Please design the cover of a flat joint drive for an exoskeleton's hip and knee. It closes the drum and also carries one side of the moving link.

z = 0 is the drum's rim, outward positive.
- Drum: 138 mm outside, bore 127.05 mm, eight M3 threads on a 66.25 mm radius.
- End windings, 121.5 mm across, reach to -3.5.
- Rotor bearing 25 x 37 x 7, from 0 to 7, held by its outer ring.
- Link bearing 50 x 65 x 7, from 5.5 to 12.5, held by its inner ring. The link's arm sweeps over the cover from 5.5 upward.
- Encoder board at 12.5 on two M2.5 screws, 21.5 mm from the axis.
- The motor's leads, 5.5 mm thick, come out 55 mm from the axis, on +x: midway between two of the drum's threads, and outside the arm's sweep.

The link bearing brings up to 5.5 kN sideways. Twenty a year.

One boss serves two bearings, the rotor's inside and the link's outside. Turning spigot and inner seat in one chucking keeps them true. The material is 7075.

The boss is 50 mm across for the link bearing, with a 54 mm shoulder that touches only its inner ring. Inside, a 36.98 mm seat holds the rotor bearing under a lip with a 33 mm bore. The boss ends at 12.5, where two M2.5 threads take the encoder board.

The plate is 3 mm thick. That leaves 2.5 mm under the sweeping arm, and low M3 button heads of 1.65 mm clear it. The side load leaves through the plate into a spigot 5 mm deep, which goes round the windings with 0.5 mm to spare: 5,500 / (54 x 3) = 34 MPa in the plate's plane. The load also tilts the boss, as it acts 7.5 mm above the plate's middle; that bending should be load-tested.

The model, in build123d:

```python
"""Drum cover. The drum's rim lies at z = 47 here."""

import math
from build123d import *

PITCH = {2.5: 0.45, 3: 0.5, 4: 0.7, 5: 0.8, 6: 1.0, 8: 1.25, 10: 1.5}
CLEAR = {2.5: 2.9, 3: 3.4, 4: 4.5, 5: 5.5, 6: 6.6, 8: 9}
COUNTERBORE = {3: 6, 4: 8, 5: 10, 6: 11, 8: 14.5}
LEAD_IN = 0.5
PRESS = 0.02
RUN = 0.03
DRUM_D, DRUM_H, COVER_T = 138, 47, 3
COVER_SCREW_R, COVER_SCREWS, COVER_TOP = 66.25, 8, 59.5
LEAD_R = 55
FORK_OUT_Z = 52.5
ENCODER_SCREW_R = 21.5
ADD = Mode.ADD
CUT = Mode.SUBTRACT
UP = (0, 0, 1)
OUT = (1, 0, 0)
BACK = (0, 1, 0)
HANGING = (Align.CENTER, Align.CENTER, Align.MAX)


def polar(r, degrees):
    return r * math.cos(math.radians(degrees)), r * math.sin(math.radians(degrees))


def spot(x, y, z, way=UP, across=None):
    """A place whose own z points along way."""
    return Location(Plane(origin=(x, y, z), z_dir=way, x_dir=across or (BACK if abs(way[0]) > 0.9 else Vector(OUT) - Vector(way) * way[0])))


def spots(points, z, way=UP):
    return [spot(x, y, z, way) for x, y in points]


def circle_of(r, angles, z, way=UP, start=0):
    """Places on a bolt circle: at the angles given, or so many at even steps."""
    return spots([polar(r, a) for a in ([start + 360 * k / angles for k in range(angles)] if isinstance(angles, int) else angles)], z, way)


def turned(*rows, mode=ADD, at=Location()):
    """Revolves a closed profile of (diameter, z) or (diameter, z, chamfer) about z."""
    points = []
    for before, row, after in zip([rows[-1], *rows], rows, [*rows[1:], rows[0]]):
        here = Vector(row[0] / 2, row[1])
        points += [here + (Vector(other[0] / 2, other[1]) - here).normalized() * row[2] for other in (before, after)] if len(row) > 2 else [here]
    with BuildSketch(Plane.XZ) as profile:
        with BuildLine():
            Polyline(*points, close=True)
        make_face()
    revolve(at * profile.sketch, Axis.Z.located(at), mode=mode)


def drilled(d, depth, places, mode=CUT):
    with Locations(*places):
        Cylinder(d / 2, depth, align=HANGING, mode=mode)


def tapped(d, depth, places, blind=True):
    drilled(d, depth, places)
    if blind:
        drilled(round(d - PITCH[d], 1), depth + 2 * PITCH[d], places)


def cleared(d, depth, places, counterbore=0):
    drilled(CLEAR[d], depth, places)
    if counterbore:
        drilled(COUNTERBORE[d], counterbore, places)


def encoder_places(z):
    return circle_of(ENCODER_SCREW_R, 2, z, start=90)


top = DRUM_H + COVER_T
with BuildPart() as cover:
    turned((122.5, DRUM_H), (122.5, DRUM_H - 5), (127 + RUN, DRUM_H - 5, LEAD_IN), (127 + RUN, DRUM_H), (DRUM_D, DRUM_H), (DRUM_D, top, LEAD_IN), (54, top), (54, FORK_OUT_Z),
           (50, FORK_OUT_Z), (50, COVER_TOP, LEAD_IN), (33, COVER_TOP), (33, DRUM_H + 7), (37 - PRESS, DRUM_H + 7), (37 - PRESS, DRUM_H, LEAD_IN))
    cleared(3, COVER_T, circle_of(COVER_SCREW_R, COVER_SCREWS, top, start=22.5))
    tapped(2.5, 5.5, encoder_places(COVER_TOP))
    drilled(8, COVER_T, [spot(LEAD_R, 0, top)])  # motor leads

result = cover.part
```
